When a spray drone is folded for transport, each 35 mm arm tube ends up beside the next arm's hinge and must be held there, against about 15 N at its rotor, until someone pulls it free by hand. The holder swings on a vertical M4 bolt through a lug 19.6 mm high and 11 mm across; the folded tube lies level with the lug's middle, its axis 52 mm from the bolt's. In flight the holder turns back and lies along its own arm, whose hinge barrel comes within 11.5 mm of the bolt's axis, so it must stay slim on that side (2,000 a year, outdoors, wet with spray).

A snap fit suits a hold that opens by hand, and it needs a material that bends and returns. I choose PA6 without glass, injection-moulded in one piece.

C-shaped jaws with a 35 mm bore and 5 mm walls reach round the tube. Their mouth is 32.5 mm, so the tube must spread them by 2.5 mm to get in or out, and the lips flare to guide it. The holding force needs a trial on moulded parts.

At the other end a fork straddles the lug with almost no gap, and the bolt's 4.2 mm hole is drilled after moulding. Two 3.5 mm rails and a thin middle web join fork and jaws. Three 2.2 mm holes core out the lumps where the rails and the web meet the jaws, which would otherwise sink.

The clip is 10 mm thick, so when stowed its face stays 6.5 mm from the hinge barrel.

CAD program (build123d, mm):

```python
"""Arm clip."""

import math
from build123d import *

SIDES = (1, -1)
TUBE_D = 35
TUBE_R = TUBE_D / 2
CLIP_LUG_R = 5.5
CLIP_LUG_Z = 9.8
CLIP_HOLE = 4.2
CLIP_T = 10
CLIP_Z = 14.4
CLIP_REACH = 52
CLIP_WALL = 5
CLIP_RAIL = 3.5
CLIP_MOUTH = 32.5
CLIP_CORE, CLIP_CORE_R, CLIP_CORE_ANGLES = 2.2, 20.6, (-33, 0, 33)  # core out the lumps where the rails meet the jaws


def outline(points, plane=Plane.XY, radius=0, inset=0):
    """A polygon on a plane, drawn in by inset, its corners rounded."""
    turn = sum(a[0] * b[1] - a[1] * b[0] for a, b in zip(points, [*points[1:], points[0]]))
    with BuildSketch(plane) as sketch:
        Polygon(*(points if turn > 0 else points[::-1]), align=None)
        if inset:
            offset(amount=-inset, kind=Kind.INTERSECTION)
        if radius:
            fillet(sketch.vertices(), radius)
    return sketch.sketch


def discs(d, places=((0, 0),), plane=Plane.XY):
    with BuildSketch(plane) as sketch:
        with Locations(*places):
            Circle(d / 2)
    return sketch.sketch


def panel(size, radius=0, at=(0, 0), plane=Plane.XY):
    with BuildSketch(plane) as sketch:
        with Locations(at):
            RectangleRounded(size[0], size[1], radius) if radius else Rectangle(size[0], size[1])
    return sketch.sketch


def both_sides(half):
    return [*half, *[(x, -y) for x, y in reversed(half)]]


def turned_by(point, angle):
    c, s = math.cos(math.radians(angle)), math.sin(math.radians(angle))
    return point[0] * c - point[1] * s, point[0] * s + point[1] * c


CUT = Mode.SUBTRACT


def clip_moulding():
    """Lies flat; its pivot runs along y and its jaws open toward +x."""
    fork, jaw = CLIP_LUG_Z + 0.01, TUBE_R + CLIP_WALL
    with BuildSketch() as plan:
        add(outline(both_sides([(-CLIP_T / 2, fork), (-CLIP_T / 2, CLIP_Z), (CLIP_REACH - 12, CLIP_Z)]), radius=1))
        with Locations((CLIP_REACH, 0)):
            Circle(jaw)
            Circle(TUBE_R, mode=CUT)
        add(outline(both_sides([(CLIP_REACH, CLIP_MOUTH / 2), (CLIP_REACH + 7.5, CLIP_MOUTH / 2), (CLIP_REACH + 10.5, CLIP_MOUTH / 2 + 1), (CLIP_REACH + 10.5, jaw), (CLIP_REACH + jaw + 1, jaw)])), mode=CUT)
        add(panel((2 * CLIP_LUG_R + 5, 2 * fork)), mode=CUT)
        for s in SIDES:
            add(outline([(11.5, s * 1.4), (CLIP_REACH - jaw - 0.1, s * 1.4), (CLIP_REACH - jaw + 2.2, s * (CLIP_Z - CLIP_RAIL)), (11.5, s * (CLIP_Z - CLIP_RAIL))], radius=1), mode=CUT)
        add(Pos(CLIP_REACH, 0) * discs(CLIP_CORE, [turned_by((-CLIP_CORE_R, 0), a) for a in CLIP_CORE_ANGLES]), mode=CUT)
    with BuildPart() as p:
        for s in SIDES:
            extrude(plan.sketch, s * CLIP_T / 2, taper=0.6)
    return p.part


with BuildPart() as p:
    add(clip_moulding())
    extrude(discs(CLIP_HOLE, plane=Plane.XZ), CLIP_Z, both=True, mode=CUT)

result = p.part
```
